Two upright plates carry a rover's camera head. This part stands them on a turning spindle. Datum: the turning axis and the deck's top.

- Spindle: a 43.5 mm face at height 4, with a 16 mm pilot 3 mm high, a 13 mm wire bore, and M3 threads on a 23 mm circle at 45 degrees.
- Uprights: inner faces 38.5 mm to either side, 6 mm thick, M3 clearance holes 9 mm fore and aft of the axis at height 7.5.
- Screw heads in the deck plate below reach height 3.6 at radius 38.
- Wires cross at height 20 and drop down the middle, plug first; keep below 16.
- A nylon liner snaps into the spindle's wire bore from above, through this part: 13.9 mm over its barbs, 12 mm inside, with a 15.5 mm flange that rests on this part at height 14.

Someone will push the camera sideways with 50 N at height 67. Weight on the turret should be low. Five a year.

The sideways push makes 50 x 59.5 mm = 3 N m at the uprights' feet, and the worst case is one upright taking it all. With 3.5 mm from its screw line to the edge, each of its two M3 screws then pulls 425 N, and 450 N with its half of an outward push, so the feet need metal threads. I mill the part from 6061.

It is an 84 mm disc with two flats, 77 mm apart, on which the uprights stand. At 7 mm thick it leaves 2 mm of metal above and below the M3 holes tapped into its edge, 8 mm deep. Its flat underside passes 0.4 mm over the screw heads below.

The 16 mm recess is 3.5 mm deep, so that the disc seats on the spindle's face and not on the pilot. Above it a 14 mm bore passes the liner, and the plugs go through that. A 32 mm hub, 3 mm high, sinks the four spindle screws' heads flush, away from the wires. Two curved pockets underneath, 5 mm deep, leave 2 mm and take out weight.

The part in CadQuery (millimetres):

```python
"""Turntable. z = 0 is its underside, 4 mm above the deck's top; the uprights stand at either end of x."""

from math import cos, radians, sin, tan
import cadquery as cq

PITCH = {2: 0.4, 2.5: 0.45, 3: 0.5, 4: 0.7, 8: 1.25}
CLEAR = {2: 2.4, 2.5: 2.9, 3: 3.4}


def turned_by(point, angle):
    c, s = cos(radians(angle)), sin(radians(angle))
    return point[0] * c - point[1] * s, point[0] * s + point[1] * c


PAN_PILOT = 16
PILOT_DEPTH = 3.5
PILOT_LEAD = 0.5
TABLE_D, TABLE_T, TABLE_BORE = 84, 7, 14
TABLE_HUB_D, TABLE_HUB_H, TABLE_SEAT_D = 32, 3, 6
TABLE_RELIEF, TABLE_RELIEF_DEPTH = (31, 50, 16), 5  # under it, fore and aft: radius, half angle and width
TABLE_SCREWS = (23, 4, 45)  # pitch circle, count and first angle
YOKE_X = 38.5
FOOT_SCREWS, FOOT_TAP = (-9, 9), 8


def drill_depth(thread, depth):
    return depth + 2.5 * PITCH[thread]


def tapped(thread, depth):
    """A blind tapped hole along -x from the origin, with its core drilled on past the thread."""
    core, drilled = (thread - PITCH[thread]) / 2, drill_depth(thread, depth)
    return (
        cq.Workplane("XY")
        .polyline([
            (0, 0), (0, thread / 2), (-depth, thread / 2), (-depth, core),
            (-drilled, core), (-drilled - core / tan(radians(59)), 0),
        ])
        .close()
        .revolve(360, (0, 0), (1, 0))
    )


def arc_slot(radius, start, end, width):
    """A slot with round ends along an arc, from one angle anticlockwise to the other."""

    def at(r, angle, ahead=0):
        return turned_by((r, ahead), angle)

    half, middle = width / 2, (start + end) / 2
    return (
        cq.Workplane("XY")
        .moveTo(*at(radius + half, start))
        .threePointArc(at(radius + half, middle), at(radius + half, end))
        .threePointArc(at(radius, end, half), at(radius - half, end))
        .threePointArc(at(radius - half, middle), at(radius - half, start))
        .threePointArc(at(radius, start, -half), at(radius + half, start))
        .close()
    )


table = (
    cq.Workplane("XY")
    .circle(TABLE_D / 2)
    .extrude(TABLE_T)
    .intersect(cq.Workplane("XY").rect(2 * YOKE_X, TABLE_D + 1).extrude(TABLE_T))
    .union(cq.Workplane("XY").circle(TABLE_HUB_D / 2).extrude(TABLE_T + TABLE_HUB_H))
)

# spindle bore, with its pilot and lead underneath
table = table.faces("<Z").workplane(origin=(0, 0, 0)).cboreHole(TABLE_BORE, PAN_PILOT, PILOT_DEPTH)
table = table.faces("<Z").edges(cq.selectors.NearestToPointSelector((0, 0, 0))).chamfer(PILOT_LEAD)

radius, half, width = TABLE_RELIEF
for middle in (90, 270):
    table = table.cut(arc_slot(radius, middle - half, middle + half, width).extrude(TABLE_RELIEF_DEPTH))

screw_circle, screw_count, screw_start = TABLE_SCREWS
table = (
    table.faces(">Z")
    .workplane(origin=(0, 0, 0))
    .polarArray(screw_circle / 2, screw_start, 360, screw_count)
    .cboreHole(CLEAR[3], TABLE_SEAT_D, TABLE_HUB_H)
)

for y in FOOT_SCREWS:
    foot_hole = tapped(3, FOOT_TAP).translate((YOKE_X, y, TABLE_T / 2))
    table = table.cut(foot_hole).cut(foot_hole.mirror("YZ"))

result = table
```
